- Passes a fingertip's push through a toy aircraft's cover to the power switch below.
- Datum: underside of the cover on the key's axis; z up, mm.
- The cover is 0.95 thick with a 7.2 round hole.
- Two posts, 1.4 x 1, hang from it to z -2.2, centred 5.2 either side of the axis along the aircraft.
- The switch button is 3.5 across, with its top at z -1.95. It moves 0.25 and needs 1.6 N.
- Behind the key a round boss begins 8.0 from the axis.
- The key must stay captive, not turn, and never hold the switch down. A child's hard push should not land on the switch.
- 200,000 a year.

A hard push should end on the cover, so the key is nearly flush. Its 6.8 mm top stands 0.1 mm above the surface. After the switch's 0.25 mm of travel it is 0.15 mm below, and the fingertip rests on the cover as well. But soft skin follows the key down, so part of a hard push still lands on the switch. Under a fingertip pressed flat to 10 mm across, the key's share by area is (6.8 / 10)² = 46%, or 23 N of a 50 N push. That much still lands on the switch, against the need. A stop under the flange wouldn't take it off: set low enough to be sure of the click, it would touch only after the button had bottomed. So the switch has to bear it, and the flight board's designer is asked for one that takes at least 30 N on its bottomed button, 1.3 times the key's share.

An oval flange of 11.4 x 8.6 x 1 mm keeps the key captive. It lies 0.3 mm under the cover when the key touches the switch, so the cover cannot preload the button. Notches in both ends take the posts with 0.2 mm of play and stop it from turning.

Below the flange a 2.8 mm stem, 0.65 mm long, presses on the middle of the 3.5 mm button. A line sunk 0.25 mm marks the top. It is moulded in ABS, with the mould parting through the flange, so neither side needs a slide.

The model, in CadQuery:

```python
"""Power key. Its origin is on top of its flange, 0.3 under the brief's datum when the key touches the switch. It is nearly flush, so the cover shares a hard push with the switch."""

import math
import cadquery as cq

DRAFT = 1  # degrees on the round walls
PLAY = 0.2  # between mouldings that slide together
SPINE = [(6.5, 34.5), (10.4, 33.5), (11.8, 31.6)]  # y, z
HATCH_T = 0.95
HATCH_UNDER_Z = SPINE[0][1] - HATCH_T
KEY_D = 6.8
KEY_PROUD = 0.1
KEY_FLANGE = (11.4, 8.6, 1)
KEY_GUIDE_X = 5.2
KEY_PLAY = 0.3  # over the flange, so that the cover never holds the switch down
KEY_Z = HATCH_UNDER_Z - KEY_PLAY
TRAY_TOP = 26.5
BOARD_T = 0.8
BOARD_TOP = TRAY_TOP + BOARD_T
SWITCH_H = 4.3
SWITCH_BUTTON_D = 3.5  # the switch is to bear 30 N here, for the key's share of a hard push


def drafted_round(x, y, z, diameter, height, draft=DRAFT):
    """A round boss or stem that rises from z (or hangs, if height is negative) and narrows by its draft."""
    return cq.Workplane(
        obj=cq.Solid.makeCone(
            diameter / 2,
            diameter / 2 - abs(height) * math.tan(math.radians(draft)),
            abs(height),
            cq.Vector(x, y, z),
            cq.Vector(0, 0, math.copysign(1, height)),
        )
    )


length, width, thick = KEY_FLANGE
high = KEY_PLAY + HATCH_T + KEY_PROUD
key = (
    cq.Workplane("XY")
    .slot2D(length, width)
    .extrude(-thick)
    .pushPoints([(-length / 2, 0), (length / 2, 0)])
    .rect(length - 2 * KEY_GUIDE_X + 1.4 + 2 * PLAY, 1 + 2 * PLAY)
    .cutBlind(-thick)
    .union(drafted_round(0, 0, 0, KEY_D, high))
    .faces(">Z")
    .edges()
    .chamfer(0.3)
    .union(drafted_round(0, 0, -thick, SWITCH_BUTTON_D - 0.7, BOARD_TOP + SWITCH_H - KEY_Z + thick))
)
groove = cq.Workplane("XY", origin=(-0.9, 0, high)).slot2D(3.6, 0.7).extrude(-0.25)

result = key.cut(groove)
```
